- Shows by eye when a robot's joint stands at zero, before its encoders are set.
- Three places on each robot take the same part: a fixed block, the turntable above it, and the rim of the tool flange. On the first two, one part lies flat and the other stands upright, edge to edge.
- Every seat has two M3 threads 10 mm apart. Take the line through them as datum.
- On the tool flange a pointer with a 1 mm wide line ends 12.5 mm above the datum. The part must not touch it as the flange turns. The rim's lower edge is 4.5 mm below the datum.
- The fixed block is 28 mm wide, the turntable's flat seat 20 mm, and the flat on the tool flange's round rim 20.7 mm.
- No load; dust and wiping. 900 a year.

A small flat plate with a notch is enough, and one shape serves all three seats. It is 18 × 16 mm with 2 mm corners. Its screw holes lie 4.5 mm from the lower edge, so on the tool flange that edge is flush with the rim. The upper edge is then 11.5 mm above the holes and passes the pointer with 1 mm to spare, close enough to read with little parallax.

The notch is a V, 3 mm wide and 3 mm deep. Its point can be lined up with a 1 mm line or with the point of a facing notch. A cut notch also survives wiping, which a printed line might not.

The holes are 3.4 mm for M3. Laser cutting gives outline, holes and notch in one pass from 2 mm aluminium sheet, which does not rust where the paint is chipped.

CAD program (FreeCAD, mm):

```python
"""Zero mark. The origin is the centre of the plate's back; the brief's datum, the line through the screw holes, lies at y = -3.5."""

import FreeCAD as App
import Part
from FreeCAD import Vector

SHEET = 2
MARK = (18, 16)
MARK_SCREWS = [(-5, -3.5), (5, -3.5)]


def flat_cover(size, corner, thickness, screws, hole):
    width, height = size
    cover = Part.makeBox(width, height, thickness, Vector(-width / 2, -height / 2, 0))
    upright = [e for e in cover.Edges if e.BoundBox.ZLength > thickness / 2]
    cover = cover.makeFillet(corner, upright)
    holes = [Part.makeCylinder(hole / 2, thickness, Vector(x, y, 0)) for x, y in screws]
    return cover.cut(holes)


MARK_NOTCH = [(-1.5, MARK[1] / 2), (0, MARK[1] / 2 - 3), (1.5, MARK[1] / 2)]

mark = flat_cover(MARK, 2, SHEET, MARK_SCREWS, 3.4)
points = [Vector(x, y, 0) for x, y in MARK_NOTCH]
notch = Part.Face(Part.makePolygon(points + points[:1])).extrude(Vector(0, 0, SHEET))
mark = mark.cut(notch)

result = mark
Part.show(result)
```
